- Connects a lift cylinder to the needle head that it raises, and carries the adjustable depth stop.
- Datum: end face of the cylinder's rod; Z up.
- Cylinder rod: 10 across, M6 thread 12 deep, with spanner flats.
- Head: underside at Z 28. A 10.5 hole goes through a web 14 thick; above it is a counterbore 14 across, for an M6 screw and a 12 mm washer.
- The head has its own guide posts. The cylinder may stand 0.5 off their line and must not force them.
- Depth stop: a sleeve with 5 mm of M10 × 1 thread, settable from Z 0 to 5 up to Z 14 to 19, with a 3 mm lock nut above.
- Load: 98 N pushing up, 82 N pulling down, at up to 150 mm/s.
- Splashes of salt buffer.
- 60 a year.

Two guides that disagree would bind, so this joint has to carry force along Z and none sideways. The upper end is a spigot 9 across in the 10.5 hole, which gives 0.75 of float all round against the 0.5 asked. It is 14.2 long in a 14 mm web. The M6 screw therefore clamps its washer to the spigot and leaves the head 0.2 free.

Below the head a hexagon, 14 across flats and 4 thick, pushes it up and takes a spanner. I turn the part from 316 hexagon bar, so the flats come with the stock. 303 would cut more easily, but it doesn't suit the salt buffer: its sulphides start pits, above all in the threads, where splashes stay. 316 galls more readily than 303, so the M10 × 1 thread is greased before the sleeve and its lock nut go on.

The shank is threaded M10 × 1 from Z 0 to 22.5. That covers the sleeve's whole range and the lock nut, which ends at Z 22 in its highest place.

An M6 stud 10 long screws into the cylinder's rod. Its relief, 4.6 across, is the weakest section: 82 N over 16.6 mm² is 5 MPa.

The model, in CadQuery:

```python
"""Lift rod, turned from hexagon bar of stainless steel 316."""

import math
import cadquery as cq

PITCH = {3: 0.5, 4: 0.7, 5: 0.8, 6: 1}  # ISO 261 coarse threads
EDGE = 0.5  # edge breaks and lead-ins
ROD_D = 10


def tube_end(d, z, way, chamfer=EDGE):
    """The two points of a chamfered end, in rising order; way is -1 at the lower end and 1 at the upper."""
    return [(d, z - way * chamfer), (d - 2 * chamfer, z)][::way]


RELIEF_W = 2


def thread_end(d, length, relief, width=RELIEF_W):
    """Outline of a male thread below z = 0, from its chamfered tip to the relief under the shoulder."""
    return [*tube_end(d, -length, -1, (d - relief) / 2), (d, -width), (relief, -width), (relief, 0)]


def hexagon(af, low, high):
    """Turned outline of a hexagon between two heights, with 30 degree chamfers on its corners."""
    face, corners = af - EDGE, 1.2 * af
    rise = (corners - face) / 2 * math.tan(math.radians(30))
    return [(face, low), (corners, low + rise), (corners, high - rise), (face, high)]


LIFT_ROD_L, LIFT_ROD_AF, LIFT_ROD_HEX, LIFT_ROD_STUD, LIFT_ROD_TAP = 28, 14, 4, 10, 12.5
BAR_H = 44
SPIGOT_D = 9
SPIGOT_PLAY = 0.2
BAR_SINK = 30
SPIGOT_TOP = LIFT_ROD_L + BAR_H - BAR_SINK + SPIGOT_PLAY
LIFT_ROD = [*thread_end(6, LIFT_ROD_STUD, 4.6), *tube_end(ROD_D, 0, -1, 0.6), (ROD_D, LIFT_ROD_L - LIFT_ROD_HEX),
            *hexagon(LIFT_ROD_AF, LIFT_ROD_L - LIFT_ROD_HEX, LIFT_ROD_L), (SPIGOT_D, LIFT_ROD_L), *tube_end(SPIGOT_D, SPIGOT_TOP, 1)]


def half_section(outside):
    """Half section of a round piece, from its (diameter, z) points."""
    corners = [*outside, (0, outside[-1][1]), (0, outside[0][1])]
    return cq.Workplane("XZ").polyline([(d / 2, z) for d, z in corners]).close()


def core_depth(d, depth):
    """A blind thread's core hole goes three pitches deeper than the thread."""
    return depth + 3 * PITCH[d]


def hexagon_bar(af, length=200):
    return (
        cq.Workplane("XY")
        .workplane(offset=-length / 2)
        .polygon(6, af / math.cos(math.radians(30)))
        .extrude(length)
    )


result = (
    half_section(LIFT_ROD)
    .revolve(360, (0, 0, 0), (0, 1, 0))
    .intersect(hexagon_bar(LIFT_ROD_AF))
    .faces(">Z")
    .workplane(origin=(0, 0, SPIGOT_TOP))
    .cboreHole(6 - PITCH[6], 6, LIFT_ROD_TAP, core_depth(6, LIFT_ROD_TAP))
)
```
